- First gear of a robot's forearm drive, carried on a servo motor's shaft.
- The motor's shaft is 22 mm in diameter and 28 mm long. Its maker can machine the end to our drawing.
- Datum: the end of that shaft.
- Mating gear: module 1, 90 teeth, 20° pressure angle, profile shift -0.3, toothed from 8 to 19 mm beyond the datum. The centre distance is 52 mm.
- Reduction needed in this mesh: about 6.4.
- Motor and pinion go in together through a 32 mm hole.
- Torque 4 N·m rated and 6.5 N·m peak, reversing, at up to 2,250 rpm.
- Splashed with gear oil.
- 1,500 a year.

A ratio of 6.4 against 90 teeth gives 14 teeth. With a shift of +0.3, which balances the wheel's and avoids weak roots, the pinion is 16.6 mm across and its root about 12 mm. That is less than the 22 mm shaft, so it can't be bored to fit over it. It plugs into the shaft instead.

A 14 mm shank, 24 mm long, is shrunk into a socket in the motor's shaft with 0.02 mm of interference. A 4 mm pin goes across both, 12 mm from the shaft's end, so a slipping fit can't let the arm turn. At 6.5 N·m each side of the pin would carry only about 460 N.

The teeth run from 6 to 21 mm, 2 mm past the wheel on each side. Between shank and teeth a groove of 11.5 mm lets the hob run out. The steel is 16MnCr5, hardened at the teeth; the shank is ground.

CAD program (FreeCAD, mm):

```python
"""Motor 4 pinion."""

import math
import FreeCAD as App
import Part
from FreeCAD import Vector

module, teeth, shift = 1, 14, 0.3
backlash = 0.05  # off this gear's teeth; a mesh has twice that, for centre errors, run-out and the quench
pressure = math.radians(20)
r = module * teeth / 2
tip_d = module * (teeth + 2 + 2 * shift)

TIGHT = 0.01  # half the interference, on the diameter, of the shank in its socket
PINION_SOCKET, PINION_DEPTH, PINION_PIN_Z = 14, 25, -12
PINION_SHANK = PINION_SOCKET + 2 * TIGHT
PINION_PIN_D = 4


def plug_pinion(reach, low, edge=0.3):
    """Its shank is shrunk and pinned into the motor's shaft, which ends at z = 0. A groove lets the hob out."""
    shank, groove, tip = PINION_SHANK / 2, (tip_d - 4.5 * module - 0.6) / 2, tip_d / 2
    bottom = 1 - PINION_DEPTH
    section = [
        (0, bottom),
        (shank - edge, bottom),
        (shank, bottom + edge),
        (shank, -edge),
        (shank - edge, 0),
        (groove, 0),
        (groove, low),
        (tip - edge, low),
        (tip, low + edge),
        (tip, reach - edge),
        (tip - edge, reach),
        (0, reach),
    ]
    points = [Vector(x, 0, z) for x, z in section]
    face = Part.Face(Part.makePolygon(points + points[:1]))
    return face.revolve(Vector(0, 0, 0), Vector(0, 0, 1), 360)


def half_tooth(radius):
    """Half the angle that an involute tooth takes at a radius."""
    there = math.acos(min(1, r * math.cos(pressure) / radius))
    return (math.pi / 2 + 2 * shift * math.tan(pressure) - backlash / module) / teeth + math.tan(pressure) - pressure - math.tan(there) + there


def hob(low, high):
    """Cuts the gaps of a spur gear; a tooth stands on +x."""
    tip, root = tip_d / 2 + 0.05, tip_d / 2 - 2.25 * module
    start = r * math.cos(pressure)
    middle = (start + tip) / 2

    def at(radius, side, tooth):
        angle = 2 * math.pi * tooth / teeth + side * half_tooth(radius)
        return Vector(radius * math.cos(angle), radius * math.sin(angle), low)

    edges = []
    for k in range(teeth):
        edges += [
            Part.LineSegment(at(root, -1, k), at(start, -1, k)).toShape(),
            Part.Arc(at(start, -1, k), at(middle, -1, k), at(tip, -1, k)).toShape(),
            Part.LineSegment(at(tip, -1, k), at(tip, 1, k)).toShape(),
            Part.Arc(at(tip, 1, k), at(middle, 1, k), at(start, 1, k)).toShape(),
            Part.LineSegment(at(start, 1, k), at(root, 1, k)).toShape(),
            Part.LineSegment(at(root, 1, k), at(root, -1, (k + 1) % teeth)).toShape(),
        ]
    toothed = Part.Face(Part.Wire(edges)).extrude(Vector(0, 0, high - low))
    return Part.makeCylinder(tip + 1, high - low, Vector(0, 0, low)).cut(toothed)


reach = 21
low = reach - 15

part = plug_pinion(reach, low).cut(hob(low, reach))
pin_hole = Part.makeCylinder(PINION_PIN_D / 2, PINION_SOCKET + 2, Vector(-PINION_SOCKET / 2 - 1, 0, PINION_PIN_Z), Vector(1, 0, 0))

result = part.cut(pin_hole)
Part.show(result)
```
